Four joints of a small robot arm each need a 25:1 planetary reducer no wider than a 42.3 mm square motor; this part is its body and its fixed ring gear. Measured from the rear face, where a plate with a Ø32.2 × 1.2 mm spigot must be centred, two sets of three planets (18 teeth, module 0.7, 25°) orbit at 10.5 mm radius, from 1.5 to 5.1 and from 10.2 to 19.8 mm; Ø30 carriers follow each set, the last ending at 24.6 mm, and the output shaft runs in two 8 × 16 × 5 mm bearings at 25 to 30 and 31 to 36 mm. Four M3 screws on a 31 mm square pass from the front right through to threads on the motor's side, and the front 7 mm sits in a 42.6 mm square socket with Ø6.2 × 2 mm pockets in its floor for the M3 heads, and is held by 2.9 mm tapping screws in pairs 21.5 mm apart, 3.5 mm behind the front, on one side in one joint and on two others in the rest. Output torque peaks at 3.1 N·m; 200 are needed a year.

Planets of 18 teeth at 10.5 mm radius fit a ring of 48. One set of teeth, 20.1 mm long, serves both stages, so the two can't be out of line with each other.

The ring takes four fifths of the output torque: 2.5 N·m at 16.8 mm is 148 N, or 49 N from each planet. PETG carries that, and a print forms internal teeth without a special cutter. It is printed on its nose, so that the teeth stand upright. The tooth spaces are 0.16 mm wide of nominal, for the print's own error, and at least 2.6 mm of material stays behind their roots. The tooth tips centre the plate's spigot.

Both bearing seats are cut afterwards, true to the ring, to Ø15.92, with a 1 mm shoulder between them. All four sides have pilot holes for the tapping screws, so one housing fits every socket. The M3 heads, 3 mm high, sink halfway into 1.5 mm counterbores; the other 1.5 mm stands in the socket's pockets.

The model, in CadQuery:

```python
"""Ring housing. z runs forward from the motor's face: the housing's rear face lies at z = 6, its front at z = 42."""

from math import acos, cos, degrees, pi, radians, sin, tan
import cadquery as cq

LEAD = 0.4
GRIP = 0.08
GAP = 0.3  # end play between gears
M3_CLEAR = 3.4
M3_HEAD = 6.2  # counterbore
PILOT = 2.4  # for 2.9 tapping screws
B688 = (8, 16, 5, 10.6)
FACE = 42.3
FACE_CORNER = 4.3
FACE_HOLES = 31
PLATE_T, NOSE = 6, 42
PLATE_SPIGOT = 1.2
MODULE = 0.7
RING = 48
RING_SPACES = {"angle": 25, "addendum": 1.15, "dedendum": 0.9, "backlash": -0.16}  # the printed ring has the play that a print needs
NARROW_W, PLANET_W = 3.6, 9.6  # the second stage carries five times the torque of the first
CARRIER_T = 4.5
CARRIER_D = 30
STAGE_1 = PLATE_T + PLATE_SPIGOT + GAP
CARRIER_1 = STAGE_1 + NARROW_W + GAP
STAGE_2 = CARRIER_1 + CARRIER_T + GAP
CARRIER_2 = STAGE_2 + PLANET_W + GAP
OUT_BEARINGS = (NOSE - 2 * B688[2] - 1, NOSE - B688[2])
NOSE_SEAT = 1.5  # counterbore of the four long screws
SOCKET_DEEP = 7
SIDE_SCREWS, SIDE_BACK = 21.5, 3.5


def polar(r, angle):
    return r * cos(radians(angle)), r * sin(radians(angle))


def involute(angle):
    return tan(angle) - angle


def flank_of(module, teeth, angle, addendum, dedendum, backlash):
    """One flank as (radius, half angle) points from root to tip."""
    pitch, alpha = module * teeth / 2, radians(angle)
    base, root, tip = pitch * cos(alpha), pitch - dedendum * module, pitch + addendum * module
    half = (module * pi / 2 - backlash) / (2 * pitch) + involute(alpha)
    return [(r, degrees(half - involute(acos(base / r)))) for r in (root + (tip - root) * k / 4 for k in range(5))]


# toothed ring
flank = flank_of(MODULE, RING, **RING_SPACES)
ring = cq.Workplane("XY", origin=(0, 0, PLATE_T))
for k in range(RING):
    middle = 360 * (k + 0.5) / RING
    rise = [polar(r, middle - half) for r, half in flank]
    fall = [polar(r, middle + half) for r, half in flank[::-1]]
    ring = ring.lineTo(*rise[0]) if k else ring.moveTo(*rise[0])
    ring = ring.spline(rise[1:], includeCurrent=True).lineTo(*fall[0]).spline(fall[1:], includeCurrent=True)
ring = ring.close().extrude(CARRIER_2 - PLATE_T)

# room for the carrier and seats of the two output bearings
seat = (B688[1] - GRIP) / 2
neck = (B688[1] - 2.4) / 2
bore = (
    cq.Workplane("XZ")
    .polyline([
        (0, CARRIER_2),
        (CARRIER_D / 2 + 1, CARRIER_2),
        (CARRIER_D / 2 + 1, OUT_BEARINGS[0]),
        (seat + LEAD, OUT_BEARINGS[0]),
        (seat, OUT_BEARINGS[0] + LEAD),
        (seat, OUT_BEARINGS[0] + B688[2]),
        (neck, OUT_BEARINGS[0] + B688[2]),
        (neck, OUT_BEARINGS[1]),
        (seat, OUT_BEARINGS[1]),
        (seat, NOSE - LEAD),
        (seat + LEAD, NOSE),
        (0, NOSE),
    ])
    .close()
    .revolve(360, (0, 0, 0), (0, 1, 0))
)

# two flutes along each side
flute = (
    cq.Workplane("XY", origin=(0, 0, PLATE_T))
    .polyline([(FACE / 2, 3.5), (FACE / 2 - 1, 4.3), (FACE / 2 - 1, 9.7), (FACE / 2, 10.5)])
    .close()
    .extrude(NOSE - SOCKET_DEEP - 1 - PLATE_T)
)
flutes = flute.union(flute.mirror("XZ"))

side_screws = (
    cq.Workplane("YZ", origin=(FACE / 2, 0, NOSE - SIDE_BACK))
    .pushPoints([(-SIDE_SCREWS / 2, 0), (SIDE_SCREWS / 2, 0)])
    .circle(PILOT / 2)
    .extrude(-8)
)

body = (
    cq.Workplane("XY", origin=(0, 0, PLATE_T))
    .box(FACE, FACE, NOSE - PLATE_T, centered=(True, True, False))
    .edges("|Z")
    .chamfer(FACE_CORNER)
)
for side in range(4):
    for tool in (flutes, side_screws):
        body = body.cut(tool.rotate((0, 0, 0), (0, 0, 1), 90 * side))

result = (
    body.cut(ring)
    .cut(bore)
    .faces(">Z")
    .workplane(origin=(0, 0, NOSE))
    .rect(FACE_HOLES, FACE_HOLES, forConstruction=True)
    .vertices()
    .cboreHole(M3_CLEAR, M3_HEAD, NOSE_SEAT)
)
```
